A screw must stay captive on a steel ear 0.8 mm thick, and this piece guides and holds it there. The ear has a 4.7 mm hole, countersunk at the back to 5.3 mm, and its back must stay flat against a chassis.

The screw has a 7 mm head. Below it come a 3 mm shoulder 1.5 mm long, a 2.2 mm neck, and an M3 thread over the last 4.5 mm; it measures 12.1 mm from under the head to the tip. Undone, its tip must be level with the ear's back. Screwed home, it stands 4.3 mm out of it and the head bears on your part.

A spring of 3.9 mm outside diameter works under the head and needs at least 1.8 mm when closed. A screwdriver can put 1,000 N of clamp force through the piece. The air is dry and up to 40 °C. We use 50,000 a year.

The screw's length and stroke set the ferrule's: 12.1 − 0.8 − 4.3 = 7.0 mm in front of the ear.

The thread has to go in once and never come out. So the ferrule is turned with a lip open to 3.1 mm, which lets the M3 thread pass. After the screw is in, a crimp 0.2 mm deep closes the lip to 2.6 mm. The neck slides through it and the thread catches behind it.

In front of the lip is a pocket 4.4 mm wide and 2.5 mm deep. It takes the closed spring and leaves it free round the outside. The weakest ring is where the crimp meets the pocket's floor: 5.2 mm outside and 4.4 mm inside, or 6.0 mm². There 1,000 N gives 166 MPa, under the 205 MPa yield of stainless 304, which is also ductile enough to flare and crimp.

A 4.6 mm spigot passes the ear and is flared into the countersink, flush with the back. The 5.6 mm body seats on the front and carries the clamp force.

The model, in CadQuery:

```python
"""Ferrule. The spigot is flared into the ear; the crimp closes the lip, which traps the screw's thread."""

import cadquery as cq

SHEET = 0.8  # the ear's thickness
FERRULE_D, FERRULE_LONG, RIM_D, RIM_LONG = 5.6, 7, 6.2, 0.6
POCKET_D, POCKET_DEEP, CRIMP_WIDE, CRIMP_DEEP = 4.4, 2.5, 0.8, 0.2
FERRULE_HOLE, SPIGOT_D, FLARE, THROAT_D = 4.7, 4.6, 0.3, 3.4
LIP_OPEN_D, LIP_D = 3.1, 2.6  # the lip is turned to let the thread pass, and crimped shut behind it
THREAD_LONG = FERRULE_LONG + SHEET - POCKET_DEEP - CRIMP_WIDE  # more than the travel: home, thread fills the chassis's hole from its face


def make_ferrule_blank():
    """As turned; z = 0 seats on the ear."""
    mouth, body = -FERRULE_LONG, FERRULE_D / 2
    return (
        cq.Workplane("XZ")
        .polyline([(0, mouth), (RIM_D / 2, mouth), (RIM_D / 2, mouth + RIM_LONG), (body, mouth + 2 * RIM_LONG),
                   (body, 0), (SPIGOT_D / 2, 0), (SPIGOT_D / 2, SHEET), (0, SHEET)])
        .close()
        .revolve(360, (0, 0), (0, 1))
        .faces("<Z").workplane(origin=(0, 0, mouth))
        .cboreHole(LIP_OPEN_D, POCKET_D, POCKET_DEEP)
        .faces(">Z").workplane(origin=(0, 0, SHEET))
        .hole(THROAT_D, THREAD_LONG)
    )


flare_long = FLARE + (FERRULE_HOLE - SPIGOT_D) / 2
flare = cq.Solid.makeCone(SPIGOT_D / 2, FERRULE_HOLE / 2 + FLARE, flare_long, pnt=cq.Vector(0, 0, SHEET - flare_long))
ferrule = (
    make_ferrule_blank()
    .union(cq.Workplane(obj=flare))
    .faces(">Z").workplane(origin=(0, 0, SHEET))
    .cskHole(THROAT_D, THROAT_D + 2 * FLARE, 90, SHEET)
)

crimp = cq.Workplane("XY", origin=(0, 0, POCKET_DEEP - FERRULE_LONG))
groove = crimp.circle(FERRULE_D / 2).circle(FERRULE_D / 2 - CRIMP_DEEP).extrude(CRIMP_WIDE)
lip = crimp.circle(LIP_OPEN_D / 2).circle(LIP_D / 2).extrude(CRIMP_WIDE)

result = ferrule.cut(groove).union(lip)
```
